This plate closes the right end of a benchtop pipettor's carriage and is one of two arms that join it to the lift. Points are (x, z) in mm: x back from the head's middle, z up from its underside.

- Front and rear walls end on the inner face: M5 threads at (±57, 35) and (±57, 105), 4 mm dowels at (±57, 3) and (±57, 70).
- Lift's cross plate: M5 threads at x = 108, z = 12, 64, 116. The arm gets there through a slot, from 1 mm inside its inner face to 7 mm outside. Dents in the tower's cover later pass 8 mm outside that face.
- The head, 101 mm wide, z = -18 to 85.5, slides out through the plate.
- Side cover: M5 thread at (56, 16), 6 mm holes at (-40, 93) and (56, 85). Hood: M4 thread at (48.5, 125).

Tip loading lifts the head with 850 N, shared by both arms. Indoor use, 300 a year.

The slot decides the thickness: 6 mm leaves 1 mm on each side. The dents then pass only 2 mm from the outer face, so the three screws into the cross plate are countersunk; M5 button heads, 2.75 mm high, would catch.

The head needs a gate. It is 103 mm wide, 1 mm more than the head on each side, and ends at z = 88, 2.5 mm above it. It is open at the bottom, because the head hangs below the plate.

That leaves a bridge 46 mm high to carry the front wall. A quarter of the load, 213 N, acts 105 mm from the M4 hole, where the section is about 1,800 mm³: 12 MPa, low for 6061-T6.

The plate is milled, so dowel holes, threads and countersinks share one zero. The dowels place the walls, with 4.02 mm holes that slip over them; the wall screws have 5.5 mm holes and only clamp.

The part in FreeCAD (millimetres):

```python
"""Right plate."""

import FreeCAD as App
import Part
from FreeCAD import Vector

HEAD_X = -67
DOWEL_FREE = 4.02
UPRIGHT_X = 62
STROKE = 16
BLOW_OUT = 2
EJECT = 8
TRAVEL = STROKE + BLOW_OUT + EJECT
HEAD_HALF = 46.5
BLOCK_H = 36
SEAL_T = 5
PISTON_PLATE_T = 8
DRIVE_PLATE_T = 6
TONGUE = 4
PISTON_Z = BLOCK_H + SEAL_T + TRAVEL
DRIVE_TOP = PISTON_Z + PISTON_PLATE_T + DRIVE_PLATE_T
WALL_OUT = 62
WALL_LOW = -6
WALL_TOP = 122
MOTOR_PLATE_T = 8
SIDE_T = 6
MOTOR_Z = WALL_TOP + MOTOR_PLATE_T
CROSS_BACK = UPRIGHT_X - 16 - HEAD_X
CROSS_T = 10
CROSS_LOW = 4
CROSS_TOP = 124
WALL_BOLTS = [(x, z) for x in (-57, 57) for z in (35, 105)]
ARM_BOLTS = [(CROSS_BACK - CROSS_T / 2, z) for z in (12, 64, 116)]
WALL_DOWELS = [(x, z) for x in (-57, 57) for z in (3, 70)]
HOOD_BOLT = (48.5, 125)
KNOB = (56, 16)
PEGS = [(-40, 93), (56, 85)]
RIGHT = Vector(0, -1, 0)
LEFT = Vector(0, 1, 0)
CLEAR = {3: 3.4, 4: 4.5, 5: 5.5}


def xz(points, y):
    return [Vector(x, y, z) for x, z in points]


def bosses(points, way, d, length):
    """Rounds that end at the points, where their faces look along way."""
    return [Part.makeCylinder(d / 2, length, p - way * length, way) for p in points]


def holes(part, points, way, d, depth):
    return part.cut(bosses(points, way, d, depth))


def countersinks(part, points, way, m, depth):
    r, sink_r = CLEAR[m] / 2, 1.12 * m
    part = holes(part, points, way, CLEAR[m], depth)
    return part.cut([Part.makeCone(sink_r, r, sink_r - r, p, way * -1) for p in points])


def outline(points):
    """A polygon; a third number rounds that corner, which must be square."""
    corners = xz([p[:2] for p in points], 0)
    ends = []
    arcs = []
    for i, p in enumerate(points):
        c = corners[i]
        if len(p) == 3:
            r = p[2]
            u = (corners[i - 1] - c).normalize()
            v = (corners[(i + 1) % len(corners)] - c).normalize()
            start, end = c + u * r, c + v * r
            middle = c + (u + v) * (r * (1 - 0.5 ** 0.5))
            ends.append((start, end))
            arcs.append([Part.Arc(start, middle, end).toShape()])
        else:
            ends.append((c, c))
            arcs.append([])
    edges = []
    for i, arc in enumerate(arcs):
        edges.append(Part.LineSegment(ends[i - 1][1], ends[i][0]).toShape())
        edges.extend(arc)
    return Part.Face(Part.Wire(edges))


def side_plate(opening, way):
    p = outline([(-WALL_OUT, WALL_LOW), *opening, (WALL_OUT + 2, WALL_LOW), (WALL_OUT + 2, CROSS_LOW, 6),
                 (CROSS_BACK + 3, CROSS_LOW), (CROSS_BACK + 3, CROSS_TOP), (WALL_OUT, CROSS_TOP, 6),
                 (WALL_OUT, MOTOR_Z + 4), (-WALL_OUT, MOTOR_Z + 4)]).extrude(LEFT * SIDE_T)
    p = holes(p, xz(WALL_BOLTS, 0), RIGHT, CLEAR[5], SIDE_T)
    p = holes(p, xz(WALL_DOWELS, 0), RIGHT, DOWEL_FREE, SIDE_T)
    p = countersinks(p, xz(ARM_BOLTS, SIDE_T * (way == LEFT)), way, 5, SIDE_T)
    return holes(p, xz([HOOD_BOLT], 0), RIGHT, 4, SIDE_T)


half = HEAD_HALF + TONGUE + 1
p = side_plate([(-half, WALL_LOW), (-half, DRIVE_TOP + 7, 6), (half, DRIVE_TOP + 7, 6), (half, WALL_LOW)], RIGHT)
p = holes(p, xz([KNOB], 0), RIGHT, 5, SIDE_T)
p = holes(p, xz(PEGS, 0), RIGHT, 6, SIDE_T)

result = p
Part.show(result)
```
